- Carries the objective of a handheld microscope, and slides 1 mm either way to focus.
- Positions are from its front end, at mid travel.
- Objective: 6 mm diameter, 5 mm clear aperture. Its domed face rests 7 mm back, which is 98.5 mm from the sensor. A 6 mm ring, 3.5 mm long, holds it from the front.
- Guides: 8.0 mm bores from -1.6 to 5.4 mm (stainless steel) and from 73.4 to 78.9 mm (anodised aluminium). Between them the bore is 8.2 mm or more.
- Drive: a plastic carriage with a 7 mm bore, 6 mm long, is pressed on from 79.9 mm.
- Rear: a 6.7 mm bore from 86.9 to 91.2 mm. The tube must keep dust out there without rubbing.
- Stray light spoils the picture. 4,000 a year.

Lens position depends on the sliding fit, so the tube is turned in brass C360 and its outside ground to 7.95 mm. That leaves 0.025 mm on the radius in both guides. Blackening cuts reflections, but does little at the few degrees at which light grazes the bore on its way to the sensor: there even a smooth black wall is a fair mirror. Left plain, the 83 mm of bore behind the lens would therefore throw stray light into the picture. So that bore has an M5.5 x 0.5 thread, cut from the rear to 2 mm short of the lens's shoulder and then blackened, to break up the wall. Only the thread's crests still lie along the light, 0.15 mm in each 0.5 mm of pitch, which leaves about 30% of the mirror. The snout keeps 0.45 mm of metal outside the thread.

The bore is 5 mm right through, measured at the thread's crests. Drilling that for 90 mm would be 18 diameters deep, so hollow bar is the better start. The thread is 81 mm deep and takes a long tap with a shank under 5 mm. It is cut before the tail and snout are turned, while the wall is still thick. At the front a 6.05 mm seat, 7 mm deep, takes lens and ring. The shoulder left at its end locates the lens and is also the aperture stop.

At 79.9 mm the outside steps down to a 7.06 mm knurled tail. The step sets the carriage's place, the knurl bites into its bore, and a short taper leads it on.

The last length is a 6.4 mm snout. It stays inside the rear bore over the whole travel, with a 0.15 mm gap, and stops 0.3 mm short of the bore's end.

The model, in CadQuery:

```python
"""Lens tube. The tail's diamond knurl, which bites into the carriage, and the bore's thread are drawn plain"""

import cadquery as cq

SLIDE_BAY = (80.5, 88.5)
SNOUT_D = 6.4
SNOUT_END = 91.5
LENS_SEAT_D = 6.05
STOP_D = 5
STOP_L = 2  # plain bore between the lens's shoulder and the thread
BORE_THREAD = 5.5  # M5.5 x 0.5, blackened, against stray light
TUBE_X = 1.6
TUBE_D = 7.95
TUBE_SEAT_L = 7
TAIL_D = 7.06
CARRIAGE_L = 6
FOCUS_TRAVEL = 1
CARRIAGE_X = SLIDE_BAY[0] + FOCUS_TRAVEL
TAIL_Z, TUBE_L = CARRIAGE_X - TUBE_X, SNOUT_END - TUBE_X
TUBE = ((TUBE_D / 2 - 0.3, 0), (TUBE_D / 2, 0.3), (TUBE_D / 2, TAIL_Z), (TAIL_D / 2, TAIL_Z), (TAIL_D / 2, TAIL_Z + CARRIAGE_L - 0.6),
        (SNOUT_D / 2, TAIL_Z + CARRIAGE_L), (SNOUT_D / 2, TUBE_L))


def turned(outline, bore=0):
    """A round piece from its outline (r, z) and a plain bore."""
    points = [*outline, (bore / 2, outline[-1][1]), (bore / 2, outline[0][1])]
    return cq.Workplane("XZ").polyline(points).close().revolve(360, (0, 0), (0, 1))


lens_seat = cq.Workplane("XY").circle(LENS_SEAT_D / 2).extrude(TUBE_SEAT_L)
bore_thread = cq.Workplane("XY").workplane(offset=TUBE_SEAT_L + STOP_L).circle(BORE_THREAD / 2).extrude(TUBE_L - TUBE_SEAT_L - STOP_L)
tube = turned(TUBE, STOP_D).cut(lens_seat).cut(bore_thread)

result = tube
```
